This crank works the lift of a 600 kg carrier: throw 30 mm, half a turn, 310 N m, rod pull 15 kN.

Datum: the gearbox's output flange and axis; angles from the throw. The flange has a 30 mm pilot bore 5 mm deep, M8 threads 18 mm deep on radius 31 at 90, 135, 180, 225 and 270°, and a 10 mm hole at -45° for a locating pin with an 8 mm shank. It bears only 300 N m of tilt.

The rod's spherical bearing (bore 20, width 16) is centred 23.2 mm out. The rod's eye has a radius of 27.5 mm and its shank is 20 mm wide. At one end of the stroke the shank lies across the axis; at the other it points straight out along the throw, and between the two it swings through the -90° side.

A needle bearing outboard, bore 20, width 17, starts at 44.4 mm; its inner ring must be clamped. Stay within radius 48 mm. 200 a year.

On an overhung pin, 15 kN at 23.2 mm would tilt the flange with 348 N m, over its 300. So the crank holds the rod in a fork and runs on into the outboard bearing.

It is one piece of 42CrMo4, an 88 mm disc 43.4 mm long. Pilot and journal are turned with it; a 16.4 mm slot is milled for the rod. This leaves cheeks of 15 and 12 mm, joined by a web on one side only, because the shank must cross the axis. The web starts 25 mm from the axis. I turn the throw 15° away from it, so the eye clears it by 5 mm; without that the eye would cut 2.5 mm into it.

The pin's bore comes from the flange side and stops 2 mm short of the far face, with a 10 mm hole for knocking the pin out. The M8 screws go in through 14 mm holes in the far cheek.

The 20 mm journal ends 0.5 mm inside the bearing's ring, so a cap on its M5 thread clamps the ring against a 24 mm shoulder.

The part in OpenSCAD (millimetres):

```openscad
/*
Crank. A fork round the connecting rod, on the gearbox's flange at one end and in a needle bearing at the other.

The flange's face is z = 0. The throw lies at -15 degrees from x, so the brief's angles count from there.
*/

$fn = 96;
eps = 0.01;

function polar(r, angle) = r * [cos(angle), sin(angle)];

function ring(r, count, start = 0) = [for (k = [0 : count - 1]) polar(r, start + 360 * k / count)];

PITCH = 0.8;  // M5
CORE = 4.2;   // M5
CLEAR = 9;    // M8
LEAD_IN = 0.5;
CAP_THREAD = [5, 14];
DOWEL_HOLE = 7.98;
THROW = 30;
CRANK_D = 88;
CRANK_T = 15;
CRANK_PILOT = 30;
CRANK_PILOT_H = 4;
CRANK_SEAT = 8.5;
FORK_W = 16.4;  // the crank's fork opens toward its -y
FORK_BACK = 25;
CRANK_CHEEK = 12;
PIN_WAY = -15;
PIN_FLOOR = 2;
KNOCK_OUT = 10;
CRANK_H = CRANK_T + FORK_W + CRANK_CHEEK;
PIN_AT = polar(THROW, PIN_WAY);
CRANK_RING = ring(31, 8, PIN_WAY);
CRANK_HOLES = [for (k = [2 : 6]) CRANK_RING[k]];
CRANK_DOWEL = polar(31, PIN_WAY - 45);
JOINT_BORE = 20;
JOINT_SHOULDER = 24;
PIN_PLAY = 0.02;
NEEDLE_BORE = 20;
NEEDLE_W = 17;
PRESS = 0.03;
JOURNAL_D = NEEDLE_BORE + 0.01;
JOURNAL_ROOT = CRANK_H + 1;
JOURNAL_TIP = JOURNAL_ROOT + NEEDLE_W - 0.5;  // ends inside the bearing's inner ring, so that a small cap clamps the ring to its shoulder

// Flat-bottomed seat with a lead-in, down from z = 0.
module recess(d, depth, lead = LEAD_IN) {
    rotate_extrude()
        polygon([
            [0, eps], [0, -depth], [d / 2, -depth], [d / 2, -lead],
            [d / 2 + lead + eps, eps]
        ]);
}

function drill_depth(depth) = depth + 3 * PITCH;

// Thread of this depth, with the tap drill's hole and point beyond it.
module blind_thread(m, depth) {
    core = CORE / 2;
    floor_z = -drill_depth(depth);
    rotate_extrude()
        polygon([
            [0, eps], [0, floor_z - core / tan(59)], [core, floor_z],
            [core, -depth], [m / 2, -depth], [m / 2, eps]
        ]);
}

module rod(d, z0, z1) {
    translate([0, 0, z0])
        cylinder(d = d, h = z1 - z0);
}

module body() {
    rod(CRANK_D, 0, CRANK_H, $fn = 192);
    hull() {
        rod(CRANK_PILOT - PIN_PLAY, -CRANK_PILOT_H + LEAD_IN, eps);
        rod(CRANK_PILOT - PIN_PLAY - 2 * LEAD_IN, -CRANK_PILOT_H, eps);
    }
    rod(JOINT_SHOULDER, CRANK_H - eps, JOURNAL_ROOT);
    hull() {
        rod(JOURNAL_D, JOURNAL_ROOT - eps, JOURNAL_TIP - LEAD_IN);
        rod(JOURNAL_D - 2 * LEAD_IN, JOURNAL_ROOT - eps, JOURNAL_TIP);
    }
}

module crank() {
    difference() {
        body();
        translate([0, 0, JOURNAL_TIP])
            blind_thread(CAP_THREAD[0], CAP_THREAD[1]);
        translate([-CRANK_D, FORK_BACK - CRANK_D, CRANK_T])
            cube([2 * CRANK_D, CRANK_D, FORK_W]);
        for (p = CRANK_HOLES)
            translate(p) {
                rod(CLEAR, -eps, CRANK_H + eps);
                rod(14, CRANK_T - CRANK_SEAT, CRANK_H + eps);
            }
        translate(PIN_AT) {
            rotate([180, 0, 0])
                recess(JOINT_BORE - PRESS, CRANK_H - PIN_FLOOR);
            rod(KNOCK_OUT, -eps, CRANK_H + eps);
        }
        translate(CRANK_DOWEL)
            rod(DOWEL_HOLE, -eps, CRANK_T + eps);
    }
}

crank();
```
